The cable chain of a moving head ends here, and the head's air valves and wiring board need a wall to sit on. Datum: middle of the saddle's rear face at its underside; x right, y back, z up.

- Saddle: two M3 threads in the rear face at x = ±22, z = 3.
- Chain end: rests at z = 65.2, from y = 10 to 50. Its last hinge is at x = -62, and the link beyond swings on a 10 mm radius. M3 screws from above at x = -34, y = 22 and 38.
- Valve block, behind the wall: M3 at x = ±14, z = 27. Its hoses and lead pass forward at z = 21.5, over 20 mm of width.
- Board, ahead of the wall: 8 mm off its rear face, M3 at x = ±25.5, z = 45.
- A 4 mm hose comes down at x = -7, y = 38.5.
- Chain load: 10 N along x, 5 N down.
- 300 a year.

A wall and a shelf at right angles are one folded sheet: 2 mm steel DC01, laser cut, bent once and zinc plated. The chain's 5 N, some 30 mm out, puts only about 6 MPa on the wall at its hose slot, so no gusset is needed.

The shelf reaches 50 mm back, the full width of the chain. It begins 12 mm from the chain's last hinge, because the next link sweeps a 10 mm radius there. The wall narrows to 62 mm toward the saddle.

A 24 x 6 mm slot lets the valves' hoses and lead through the wall, and a 24 x 8 mm slot in the shelf passes the air hose. Holes of 4.2 mm take pressed nuts for the chain and pressed standoffs for the board, since nobody can hold a loose nut there once the head is together.

The part in OpenSCAD (millimetres):

```openscad
// Chain shelf. Here y counts from 22 mm ahead of the saddle's rear face, so the brief's y = 0 is y = 22; x and z are as in the brief.

$fn = 96;
eps = 0.01;

CLEAR_3 = 3.4;
CLINCH_3 = 4.2;  // holes for clinch nuts and standoffs
BLOCK_H = 24;
SADDLE_T = 6;
X_TRAY_Z = 3;
LINK = 28;
LINK_W = 40;
X_LINKS = [10, 5, 9];
END_HOLES = [[28, -8], [28, 8]];
X_CHAIN_X = 490;
X_CHAIN_Y = 52;
X_RISE = LINK / tan(90 / X_LINKS[1]);
HEAD_X = 524;
SADDLE_BACK = 22;
BACK_SCREWS = [-22, 22];
AIR_VALVES_Z = 27;
AIR_VALVE_HOLES = 28;
AIR_PORTS_Z = 21.5;
HEAD_BOARD_Z = 45;
HEAD_BOARD_HOLES = [-25.5, 25.5];
SHELF_T = 2;
SHELF_X = X_CHAIN_X + LINK * (X_LINKS[2] - X_LINKS[0]) - HEAD_X;
SHELF_Z = X_TRAY_Z + X_RISE - BLOCK_H;

x = SHELF_X;
back = SADDLE_BACK + SHELF_T;
bend_r = SHELF_T;  // inside radius

function arc(c, r, from, to, steps = 24) =
    [for (i = [0:steps]) let (a = from + (to - from) * i / steps) c + r * [cos(a), sin(a)]];

// The section of the bent strip, in (y, z).
module strip() {
    front = X_CHAIN_Y + LINK_W / 2;
    c = [back + bend_r, SHELF_Z - SHELF_T - bend_r];
    polygon(concat(
        [[front, SHELF_Z]],
        arc(c, bend_r + SHELF_T, 90, 180),
        [[SADDLE_BACK, -2], [back, -2]],
        arc(c, bend_r, 180, 90),
        [[front, SHELF_Z - SHELF_T]]
    ));
}

module slot(w, h) {
    hull()
        for (i = [-1, 1])
            translate([i * (w - h) / 2, 0]) circle(d = h);
}

// Cuts a profile in (x, z) through the upright.
module through_back() {
    translate([0, back + eps, 0])
        rotate([90, 0, 0])
            linear_extrude(SHELF_T + 2 * eps) children();
}

// Cuts a profile in (x, y) through the shelf.
module through_shelf() {
    translate([0, 0, SHELF_Z - SHELF_T - eps])
        linear_extrude(SHELF_T + 2 * eps) children();
}

difference() {
    translate([x + 12, 0, 0])
        rotate([90, 0, 90])
            linear_extrude(31 - (x + 12)) strip();

    through_back() {
        polygon([[x, -2 - eps], [-31, -2 - eps], [-31, 30], [x + 12, 52], [x, 52]]);
        for (u = BACK_SCREWS)
            translate([u, SADDLE_T / 2]) circle(d = CLEAR_3);
        for (i = [-1, 1])
            translate([i * AIR_VALVE_HOLES / 2, AIR_VALVES_Z]) circle(d = CLEAR_3);
        translate([0, AIR_PORTS_Z]) slot(24, 6);  // for the valves' hoses and lead
        for (u = HEAD_BOARD_HOLES)
            translate([u, HEAD_BOARD_Z]) circle(d = CLINCH_3);
    }

    through_shelf() {
        translate([-6, X_CHAIN_Y + 8.5]) slot(24, 8);  // for the air hose
        for (spot = END_HOLES)
            translate(spot + [x, X_CHAIN_Y]) circle(d = CLINCH_3);
    }
}
```
